Two opposite ends of a mower's steel deck need a wall that stops stones and carries a bumper. Distances are from the machine's centre, heights from the ground. The deck plate, top at 150, ends there in a tongue 322 wide that reaches 399 out. The round cutting chamber inside has a radius of 292. A fuel tank at one end and an exhaust guard at the other reach 359 out, above the deck. The bumper's two brackets lie flat on a plane that leans in by 15 degrees and meets height 60 at 425 out; each has two M6 bolts, 134 to the side of the middle, 48 and 125 up the slope. The bumper takes 900 N. Grass acids and grit attack everything here. 300 a year.

One laser-cut sheet of 2 mm mild steel, folded three times, makes the wall, two cheeks and a lip; at 300 a year no press tool is worth its price.

The cheeks stand 322 apart inside, so they slide over the deck plate's tongue and are welded along it. They run back to 251 from the centre, where their corners still pass outside the chamber. The bumper's bolts lie 29 mm in from the cheeks' outer faces. The 900 N then goes mainly into cheeks and deck plate, and bends little of the thin wall.

The wall rises from 60 to 230. A free edge that long would flutter, so its top is folded inward as a lip. The lip is 17 deep and ends 362 from the centre, 3 mm short of the tank. After welding, the whole deck is powder-coated.

The part in build123d (millimetres):

```python
"""End wall."""

import functools
import math
from build123d import *

LOBE_HALF, WALL_LEAN, DECK_EDGE_Z = 163, 15, 60
END_FOOT = 425
END_TOP_Z = 230
GUSSET_BOLT_X, GUSSET_BOLT_UP = 134, (48, 125)
WALL_T = 2
WALL_LIP = 18
CHEEK_BACK = 251


def sin(degrees):
    return math.sin(math.radians(degrees))


def cos(degrees):
    return math.cos(math.radians(degrees))


def tan(degrees):
    return math.tan(math.radians(degrees))


CLEAR = {3: 3.4, 4: 4.5, 5: 5.5, 6: 6.6, 8: 9, 10: 11}


def holes(points, d, plane=Plane.XY):
    """Through holes in a plate."""
    add([Solid.make_cylinder(d / 2, 30, Plane(plane.from_local_coords((*p, -15)), z_dir=plane.z_dir)) for p in points], mode=Mode.SUBTRACT)


def fold(plane, a, b, t, angle, radius=None):
    """Bends the sheet that lies on plane along its edge a to b (the sheet is on the left; a positive angle folds up).
    Gives the flange's plane: its origin is the middle of the bend's end, x runs towards a, and y away from the bend."""
    a, b, up = plane.from_local_coords(a), plane.from_local_coords(b), plane.z_dir
    radius, way = radius or t, (a - b).normalized()
    hinge = Axis((a + b) / 2 + up * (t + radius if angle > 0 else -radius), way if angle > 0 else -way)
    add(Solid.revolve(Face(Wire.make_polygon([a, b, b + up * t, a + up * t])), abs(angle), hinge))
    turn = Axis((0, 0, 0), hinge.direction)
    return Plane(hinge.position + ((a + b) / 2 - hinge.position).rotate(turn, abs(angle)), x_dir=way, z_dir=up.rotate(turn, abs(angle)))


def flange(plane, width, length, t, corner=0):
    """A plain flange on the plane that fold gives."""
    with BuildSketch(plane) as face:
        Rectangle(width, length, align=(Align.CENTER, Align.MIN))
        if corner:
            fillet(face.vertices().group_by(Axis.Y)[-1], corner)
    extrude(face.sketch, t, dir=plane.z_dir)


def wall_face(foot):
    """The outside of a sloping wall at -y: x across, y up the slope."""
    return Plane((0, -foot, DECK_EDGE_Z), x_dir=(1, 0, 0), z_dir=(0, -cos(WALL_LEAN), sin(WALL_LEAN)))


def lobe(foot, top, cheek_holes=(), cut_outs=()):
    """A sloping wall with two cheeks and a lip, folded from one sheet; it stands at -y."""
    face, bend = wall_face(foot).offset(-WALL_T), 2 * WALL_T
    half, slope = LOBE_HALF - bend, (top - DECK_EDGE_Z) / cos(WALL_LEAN) - bend * tan(45 - WALL_LEAN / 2)
    with BuildPart() as wall:
        flange(face, 2 * half, slope, WALL_T)
        flange(fold(face, (half - 3, slope), (3 - half, slope), WALL_T, WALL_LEAN - 90), 2 * half - 6, WALL_LIP - bend, WALL_T, 3)
        for side in (-1, 1):
            low, high = (side * half, 0), (side * half, slope)
            cheek = fold(face, *(low, high)[::side], WALL_T, -90)
            a, b = (cheek.from_local_coords((side * end * slope / 2, 0)) for end in (1, -1))
            extrude(Face(Wire.make_polygon([a, (a.X, -CHEEK_BACK, a.Z), (a.X, -CHEEK_BACK, top - 25), (a.X, -CHEEK_BACK - 20, top - 1), (a.X, b.Y + 12, top - 1), b])), WALL_T, dir=cheek.z_dir)
        holes([(x, y) for x in (-GUSSET_BOLT_X, GUSSET_BOLT_X) for y in GUSSET_BOLT_UP], CLEAR[6], face)
        for at, d in cut_outs:
            holes([at], d, face)
        for side in (-1, 1) if cheek_holes else ():
            holes([(-y, z) for y, z in cheek_holes], CLEAR[6], Plane.YZ.offset(side * LOBE_HALF))
    return wall.part


@functools.cache
def make_end_wall():
    return lobe(END_FOOT, END_TOP_Z)


result = make_end_wall()
```
